The front plate of a small fighting robot's left shoulder holds the horn against which the arm's servo turns, and passes the torque to a hub beside the chest. Datum is the arm's roll axis. The horn is an overload-slipping type: a round body 18.4 mm across with an 8.4 mm hub, and a tab 15 mm wide and 1 mm thick that reaches 19.2 mm from the axis, pointing inboard and 15° upward. The tab has two M3 holes 12.2 mm out, 3.7 mm to each side, and a 1.52 mm clamp plate lies on it. The back of body and tab lies 22.3 mm ahead of the arm's middle, and the horn's hub points backward from there. The hub's end face lies 18.8 mm ahead of the arm's middle, from 25 to 31 mm inboard; in its middle, 28 mm inboard, are M3 threads 9.2 mm above and below the axis, and 2.5 mm dowels that stand out 2.5 mm, at 4.6 mm above and 13.8 mm below. The servo stalls at 1.3 N m. One is needed a year.

Torque comes in at the horn and leaves at the hub, so both ends are keyed. The horn lies in a keyhole pocket 2.5 mm deep, which also takes the clamp plate nearly flush. Under it 3.5 mm remain, enough for two 4 mm holes for M3 threaded inserts. At 12.7 mm from the axis they would share 1.3 N m as 51 N each, even without the pocket's flanks.

At the hub, two dowels 18.4 mm apart take the torque as 71 N each. On 2.5 x 2.5 mm that is 11 MPa, acceptable in ABS; the two screws only clamp.

The plate is milled from ABS, 6 mm thick. Its outer face is cut 1.5 mm deep between the rims to save weight, and along the hub to set the screw heads lower. The dowel holes are blind, and leave only 1 mm under the drill's point. I accept that, because the dowels load them sideways.

The part in OpenSCAD (millimetres):

```openscad
// Left shoulder plate.

$fn = 96;

SHOULDER_X = 82.5;
PLATE = 6;
HORN_FACE = 37.2;
IDLE_FACE = -0.4;
FORK = (HORN_FACE - IDLE_FACE) / 2;
OUTER = FORK + PLATE;
HORN_T = 2.5;
HUB_R = 4.2;
SAVER_R = 9.2;
SAVER_TAB = [19.2, 16.4];
SAVER_HOLES = [12.2, 3.7];
SAVER_ANGLE = 165;
DOWEL_OUT = 2.5;
DOWEL_HOLE = 2.55;
SNUG = 0.1;
BREAK = 0.5;
INSERT_D = 4;
CORNER = 2.4;  // inside radii that the cutters leave
FINE = 1.25;
CLEARANCE = 3.4;  // M3
CHEST_OUT = 51;
SHOULDER_ROOT = CHEST_OUT + 0.5 - SHOULDER_X;
HUB_TOP = 12;
RECESS = 1.5;
HUB_SCREW_Z = 9.2;
HUB_DOWEL_Z = [-13.8, 4.6];
eps = 0.01;

function touch(wheel, way) = [wheel[0] + wheel[2] * sin(way), wheel[1] - wheel[2] * cos(way)];

// The outline that a belt takes, anticlockwise round wheels [x, y, r]: r < 0 bends inward, r = 0 is a sharp corner.
function belt(wheels) =
    let (
        n = len(wheels),
        ways = [
            for (i = [0 : n - 1])
                let (a = wheels[i], b = wheels[(i + 1) % n], d = [b[0] - a[0], b[1] - a[1]])
                atan2(d[1], d[0]) + asin((a[2] - b[2]) / norm(d))
        ]
    )
    [
        for (i = [0 : n - 1])
            let (
                wheel = wheels[i],
                come = ways[(i + n - 1) % n],
                left = ((ways[i] - come) % 360 + 360) % 360,
                turn = wheel[2] < 0 ? left - 360 : left,
                steps = wheel[2] == 0 ? 0 : ceil(abs(turn) * $fn / 360)
            )
            for (k = [0 : steps]) touch(wheel, come + turn * k / max(steps, 1))
    ];

module keyhole(more = 0) {
    size = [SAVER_TAB[0] + more - 2, SAVER_TAB[1] - 1.4 + 2 * more];
    r = CORNER - SNUG + more;
    circle(SAVER_R + more);
    translate([(SAVER_TAB[0] + more + 2) / 2, 0])
        offset(r = r)
            square([size[0] - 2 * r, size[1] - 2 * r], center = true);
}

module shoulder_outline() {
    polygon(belt([[SHOULDER_ROOT, -18, 0], [0, 0, 12.4], [13.7, 17.2, 0.7], [SHOULDER_ROOT, HUB_TOP, 0]]));
}

// Lightening pockets between the rims, and the low strip for the hub's screws.
module shoulder_recesses() {
    polygon(belt([[10.7, 14.1, FINE], [-3.2, 12.4, FINE], [0, 0, -11.4], [10.1, 7.8, FINE]]));
    polygon(belt([[-21.7, -13.1, FINE], [-9.2, -10.8, FINE], [-10.2, -8.9, FINE], [-21.7, -5.8, FINE]]));
    polygon(belt([[-21.7, 4.4, FINE], [-20.1, 10.3, FINE], [-21.7, 10.1, FINE]]));
    translate([SHOULDER_ROOT + 2.5, 0])
        square([8, 50], center = true);
}

// The plate with its inner rim broken; the outline is convex.
module blank() {
    hull() {
        translate([0, 0, FORK + BREAK])
            linear_extrude(PLATE - BREAK)
                shoulder_outline();
        translate([0, 0, FORK])
            linear_extrude(PLATE)
                offset(delta = -BREAK)
                    shoulder_outline();
    }
}

module hub_hole(play = SNUG) {
    r = HUB_R + play;
    translate([0, 0, FORK - eps]) {
        cylinder(r = r, h = PLATE + 2 * eps);
        cylinder(r1 = r + BREAK + eps, r2 = r, h = BREAK + eps);
    }
}

// Blind hole that ends in the drill's point.
module drilled(d, depth) {
    translate([0, 0, -eps])
        rotate_extrude()
            polygon([[0, 0], [d / 2, 0], [d / 2, depth + eps], [0, depth + eps + 0.3 * d]]);
}

module left_shoulder_plate() {
    // Drawn in (x, z), with height running forward.
    rotate([90, 0, 0])
        difference() {
            blank();
            hub_hole();

            rotate(SAVER_ANGLE) {
                translate([0, 0, OUTER - HORN_T])
                    linear_extrude(HORN_T + eps)
                        keyhole(SNUG);
                for (s = [-1, 1])
                    translate([SAVER_HOLES[0], s * SAVER_HOLES[1], FORK - eps])
                        cylinder(d = INSERT_D, h = PLATE - HORN_T + 2 * eps);
            }

            translate([0, 0, OUTER - RECESS])
                linear_extrude(RECESS + eps)
                    shoulder_recesses();

            for (z = [-HUB_SCREW_Z, HUB_SCREW_Z])
                translate([SHOULDER_ROOT + PLATE / 2, z, FORK - eps])
                    cylinder(d = CLEARANCE, h = PLATE + 2 * eps);

            for (z = HUB_DOWEL_Z)
                translate([SHOULDER_ROOT + PLATE / 2, z, FORK])
                    drilled(DOWEL_HOLE, DOWEL_OUT + 0.2);
        }
}

left_shoulder_plate();
```
